- Mounts a depth sensor in the side wall of an underwater hull.
- The wall is 6.35 mm aluminium. The pad is welded into it with its face flush; datum is that face, on the sensor's axis.
- The sensor comes on a flange of 86 mm, which lies on the face. Its spigot is 35.4 mm across and reaches 12 mm in.
- Behind the spigot the sensor's 22 mm hexagon and body must pass through from outside.
- Six M5 × 20 screws on a 72 mm circle hold the flange, under 10 mm of metal.
- 3 bar of sea water outside, dry inside.
- After welding, the face can be drilled by hand in a jig but not machined.
- Yearly number: 40.

Welding will pull this pad slightly out of round and out of flat, and nothing can true it later. So the spigot only locates, and the face does the sealing.

The bore is 36 mm, which gives the spigot 0.6 mm of play. It also passes the sensor's hexagon, about 25 mm over its corners. A 1 mm lead-in helps the flange in.

Round the bore runs a groove for an O-ring of 3 mm cord, 2.35 mm deep. Its 0.65 mm of squeeze takes up an uneven face. It ends at 51 mm across, well inside the screws.

The disc is 92 mm across, cut from 19.05 mm 5052 plate to match the wall for welding. That thickness stiffens the face and keeps the 12 mm threads blind, so the screws need no seals. Bore and groove are cut first; the six holes are drilled and tapped in the welded hull.

The model, in OpenSCAD:

```openscad
// Gauge pad. The origin is in its inner, dry face; the datum, the outer face with the groove, lies at z = 19.05.

$fn = 96;
eps = 0.01;

T19 = 19.05;

// M5 thread
M5_D = 5;
M5_PITCH = 0.8;
M5_DRILL = 4.2;
M5_LENGTH = 12;

// O-ring cord: width and depth of its groove
CORD = 3;
GROOVE_WIDTH = 4.15;
GROOVE_DEPTH = 2.35;

GAUGE_PAD_D = 92;
GAUGE_PCD = 72;
PORT_D = 36;
GAUGE_RING = 44;
LEAD_IN = 1;

// A tapped hole, down from z = 0, with its thread at the major diameter;
// a blind one is drilled two pitches deeper than its thread.
module tapped(d, pitch, drill, length) {
    depth = length + 2 * pitch;
    point = drill / 2 / tan(59);
    rotate_extrude()
        polygon([
            [0, eps], [d / 2, eps], [d / 2, -length], [drill / 2, -length],
            [drill / 2, -depth], [0, -depth - point]
        ]);
}

// A machined bore with a lead-in at its upper mouth.
module seat(d, t) {
    rotate_extrude()
        polygon([
            [0, -eps], [d / 2, -eps], [d / 2, t - LEAD_IN],
            [d / 2 + LEAD_IN, t], [d / 2 + LEAD_IN, t + eps], [0, t + eps]
        ]);
}

// An O-ring groove, sunk down from z = 0.
module face_groove(ring, cord, width, depth) {
    translate([0, 0, -depth])
        linear_extrude(depth + eps)
            difference() {
                circle(d = ring + cord + width);
                circle(d = ring + cord - width);
            }
}

// A thick plate that is welded into the hull; its blind threads are cut after welding.
difference() {
    cylinder(d = GAUGE_PAD_D, h = T19);

    seat(PORT_D, T19);

    for (k = [0:5])
        rotate([0, 0, 60 * k])
            translate([GAUGE_PCD / 2, 0, T19])
                tapped(M5_D, M5_PITCH, M5_DRILL, M5_LENGTH);

    translate([0, 0, T19])
        face_groove(GAUGE_RING, CORD, GROOVE_WIDTH, GROOVE_DEPTH);
}
```
